One gear wheel serves at two places in a robot's wrist drive, as an idler and as the driven wheel of a reduction.

Datum: the shaft shoulder that the wheel seats on.
- Shaft seat 20.04 mm in diameter. At the reduction it has a 6 mm wide key.
- Each time the driving pinion has 22 teeth, module 1.5, 20°, at 57 mm centre distance.
- At the reduction a larger gear turns close by. It comes within 16 mm of the shaft's axis, and its side face is 1 mm behind the shoulder plane.
- A bearing begins 16 mm beyond the shoulder.
- Peak torque at the reduction is 92 N m, in both directions. The idler passes 1.1 kN from tooth to tooth.
- Backlash in each mesh 0.08 mm, half from each gear. Oil bath.
- 2,000 a year, two per robot.

At 57 mm from a 22-tooth pinion, module 1.5 gives 54 teeth and 84 mm over the tips. The reduction sets the strength: 92 / 0.0405 = 2.3 kN, and 2,300 / (14 × 1.5 × 0.41) is about 270 MPa on a 14 mm face. That calls for case-hardened 16MnCr5, turned, broached, hobbed and ground in the bore and on the flanks.

A hub 30 mm across stands 1 mm out on the shoulder side. It moves the teeth away from the larger gear, so 2 mm of clearance remains, and it is small enough to stay inside that gear's 16 mm limit. The whole wheel is 15 mm long, 1 mm short of the bearing.

The bore is 20 mm, a 0.04 mm press on the seat, with a 6 mm keyway to back it up. On the idler the keyway stays empty, which keeps both places on one part.

The model, in FreeCAD:

```python
"""J5 large wheel."""

import math
import FreeCAD as App
import Part
from FreeCAD import Vector

O = Vector(0, 0, 0)
Z = Vector(0, 0, 1)


def ring(pcd, angles):
    """Places on a pitch circle."""
    return [Vector(pcd / 2 * math.cos(math.radians(a)), pcd / 2 * math.sin(math.radians(a)), 0) for a in angles]


def evenly(count, first=0):
    return [first + 360 * k / count for k in range(count)]


LEAD_IN = 0.5
BACKLASH = 0.04  # mm off each tooth
WRIST_MODULE = 1.5
J5_WHEEL_2 = 54
TRAIN_WIDTH = 14
WHEEL_BORE = 20
KEYS = {14: (5, 2), 16: (5, 2), 19: (6, 2.5), 20: (6, 2.5), 24: (8, 3)}  # DIN 6885: width, height over the shaft


def gear_outline(module, teeth):
    """Involute teeth of 20 degrees; the first is centred on +x."""
    pitch_r = module * teeth / 2
    base_r, root_r, tip_r = pitch_r * math.cos(math.radians(20)), pitch_r - 1.25 * module, pitch_r + 1.1 * module

    def involute(r):
        angle = math.acos(min(base_r / r, 1))
        return math.tan(angle) - angle

    def half_tooth(r):
        return math.degrees((math.pi / 2 - BACKLASH / module) / teeth + involute(pitch_r) - involute(r))

    def spline(points):
        curve = Part.BSplineCurve()
        curve.interpolate(points)
        return curve.toShape()

    foot_r = max(base_r, root_r)
    radii = [root_r] + [foot_r + (tip_r - foot_r) * (k / 6) ** 1.5 for k in range(int(base_r <= root_r), 7)]
    rising, falling = ([ring(2 * r, [side * half_tooth(r)])[0] for r in radii] for side in (-1, 1))
    next_foot = App.Rotation(Z, 360 / teeth).multVec(rising[0])
    tooth = [spline(rising), Part.LineSegment(rising[-1], falling[-1]).toShape(), spline(falling[::-1]),
             Part.LineSegment(falling[0], next_foot).toShape()]
    return Part.Face(Part.Wire([edge.rotated(O, Z, angle) for angle in evenly(teeth) for edge in tooth]))


def keyway_depth(d):
    return d / 2 + KEYS[d][1] + 0.3


def keyway(d, height):
    width = KEYS[d][0]
    return Part.makeBox(keyway_depth(d), width, height, Vector(0, -width / 2, 0))


def train_wheel(count):
    """The blank and the teeth of a wheel of the J5 train."""
    hub, tip, bore = 30 / 2, WRIST_MODULE * (count + 2) / 2, WHEEL_BORE / 2
    start, end = 1, TRAIN_WIDTH + 1
    profile = [
        (hub - LEAD_IN, 0), (hub, LEAD_IN), (hub, start),
        (tip - LEAD_IN, start), (tip, start + LEAD_IN),
        (tip, end - LEAD_IN), (tip - LEAD_IN, end),
        (bore + LEAD_IN, end), (bore, end - LEAD_IN),
        (bore, LEAD_IN), (bore + LEAD_IN, 0),
    ]
    points = [Vector(r, 0, z) for r, z in profile]
    blank = Part.Face(Part.makePolygon(points + points[:1])).revolve(O, Z, 360)
    # The seam of the blank lies in a gap between two teeth
    blank = blank.rotated(O, Z, 180 / count)

    # The teeth run past both ends of the blank; the hub lies inside their root circle
    teeth = gear_outline(WRIST_MODULE, count).translated(Vector(0, 0, -1)).extrude(Vector(0, 0, end + 2))
    return blank.common(teeth)


result = train_wheel(J5_WHEEL_2).cut(keyway(WHEEL_BORE, TRAIN_WIDTH + 1))
Part.show(result)
```
